Semi-fluid grease must stay in a hoist's gear case, under a screwed lid. Design the seal.

From the body's axis, the case's outline is 280 x 198, flat above and below, with 110 flanks and 50 corners. The lid sits in a recess 4.7 inside that outline, and the case's wall ends 7.2 inside it. On one side the case is closed by a flat wall 3.4 thick, at y = 85. Beyond it lie wires, and a grommet that begins at y = 96.

Places are (y, height), with y across the body. Six M6 screws stand at (-17, -88), (-5, 88), (85, ±64) and (-113, ±52), in 13 mm bosses. Two 8 mm dowels stand at (85, -22) and (-48, 87), in 14 mm bosses. A rib 3.4 wide joins the lower wall at y = -36.

The joint's thickness counts in the shaft bearings' 0.4 end play, so it may settle by no more than 0.2 under full screw load. One per hoist, 12,000 a year.

Soft rubber would creep under the screws and eat up the bearings' end play. I use NBR-bonded fibre sheet, 1 mm thick, which settles to 0.85 and bears the screws' full preload. A steel-rule die cuts it.

- The outside is 5.1 within the outline, which leaves 0.4 to spare in the lid's recess, and the dowel holes have 0.3 a side. A steel-rule die cuts to about 0.25, so with only 0.1 to spare a sheet could jam in the recess and buckle, or bind on the dowels. The sheet still covers 2.1 of the wall's land.
- The case's wall offers a land only 2.5 wide. The band reaches 2 mm further inward, to 4.1, so that it can be handled without tearing.
- At the flat wall the sheet runs out to y = 95.5. That covers the screw and dowel bosses, which reach 92, and stops short of the grommet.
- The inner edge goes round every boss and the rib. Holes are 6.6 for the screws and 8.6 for the dowels, which hold the gasket in place while the lid goes on.

CAD program (CadQuery, mm):

```python
"""Gear gasket. X is the brief's y, across the body, and Y is the height, both from the body's axis; Z is the thickness."""

import math
import cadquery as cq

HALF_WIDTH, HALF_HEIGHT, FLANK_R, CORNER_R = 140, 99, 110, 50
RIB = 3.4
ROOM_R = 2.3
GEAR_GASKET = 1
RELIEF_RIB = (-36, -78)
CASE_WALL_Y = 85
CASE_INSET = 7.2
FRAME_INSET = 5
FRAME_SCREWS = [(-17, -88), (-5, 88)] + [(y, side * z) for y, z in ((CASE_WALL_Y, 64), (-113, 52)) for side in (-1, 1)]
FRAME_DOWELS = [(CASE_WALL_Y, -22), (-48, 87)]
CLEAR = {3: 3.4, 4: 4.5, 5: 5.5, 6: 6.6, 8: 9}


def polar(r, angle, about=(0, 0)):
    return about[0] + r * math.cos(math.radians(angle)), about[1] + r * math.sin(math.radians(angle))


def outline(inset=0):
    """The body's section: flat top and bottom, round flanks, blended corners."""
    flank_y, corner_z = HALF_WIDTH - FLANK_R, HALF_HEIGHT - CORNER_R
    angle = math.degrees(math.asin(corner_z / (FLANK_R - CORNER_R)))
    corner = polar(FLANK_R - CORNER_R, angle, (flank_y, 0))
    blend = [polar(CORNER_R - inset, a, corner) for a in (angle, (angle + 90) / 2, 90)]
    section = cq.Workplane("XY").moveTo(-blend[2][0], blend[2][1])
    for s in (1, -1):
        upper, lower = [(s * y, s * z) for y, z in blend], [(s * y, -s * z) for y, z in blend]
        section = (
            section.lineTo(*upper[2])
            .threePointArc(upper[1], upper[0])
            .threePointArc((s * (HALF_WIDTH - inset), 0), lower[0])
            .threePointArc(lower[1], lower[2])
        )
    return section.close().val()


def beyond(sketch, y):
    """Cuts away what lies past y, on the side of the wires."""
    return sketch.push([(y + HALF_WIDTH, 0)]).rect(2 * HALF_WIDTH, 2 * HALF_WIDTH, mode="s").reset()


def is_corner(vertex):
    """Where the walls meet each other or the outline, not where arcs run on smoothly."""
    p = vertex.Center()
    return p.x > CASE_WALL_Y - RIB / 2 - 0.1 or p.x < -110 or (abs(p.y) > 89 and abs(p.x) < 60)


def gear_case(inset=CASE_INSET):
    """The room left by the wall between the grease and the wires, the bosses of the lid's screws and dowels, and the rib"""
    rib_length = HALF_HEIGHT + RELIEF_RIB[1]
    return (
        beyond(cq.Sketch().face(outline(inset)), CASE_WALL_Y - RIB / 2)
        .push(FRAME_SCREWS)
        .circle(13 / 2, mode="s")
        .push(FRAME_DOWELS)
        .circle(14 / 2, mode="s")
        .push([(RELIEF_RIB[0], RELIEF_RIB[1] - rib_length / 2)])
        .slot(rib_length, RIB, 90, mode="s")
        .reset()
        .clean()
        .vertices()
        .filter(is_corner)
        .fillet(ROOM_R)
        .reset()
    )


REGISTER_INSET = FRAME_INSET - 0.3

plate = (
    beyond(cq.Sketch().face(outline(REGISTER_INSET + 0.4)), CASE_WALL_Y + 10.5)  # a steel-rule die cuts to about 0.25
    .clean()
    .vertices(">X")
    .fillet(ROOM_R)
    .reset()
)
room = cq.Workplane("XY").placeSketch(gear_case(CASE_INSET + 2)).extrude(GEAR_GASKET)

result = (
    cq.Workplane("XY")
    .placeSketch(plate)
    .extrude(GEAR_GASKET)
    .cut(room)
    .pushPoints(FRAME_SCREWS)
    .circle(CLEAR[6] / 2)
    .cutThruAll()
    .pushPoints(FRAME_DOWELS)
    .circle(8.6 / 2)
    .cutThruAll()
)
```
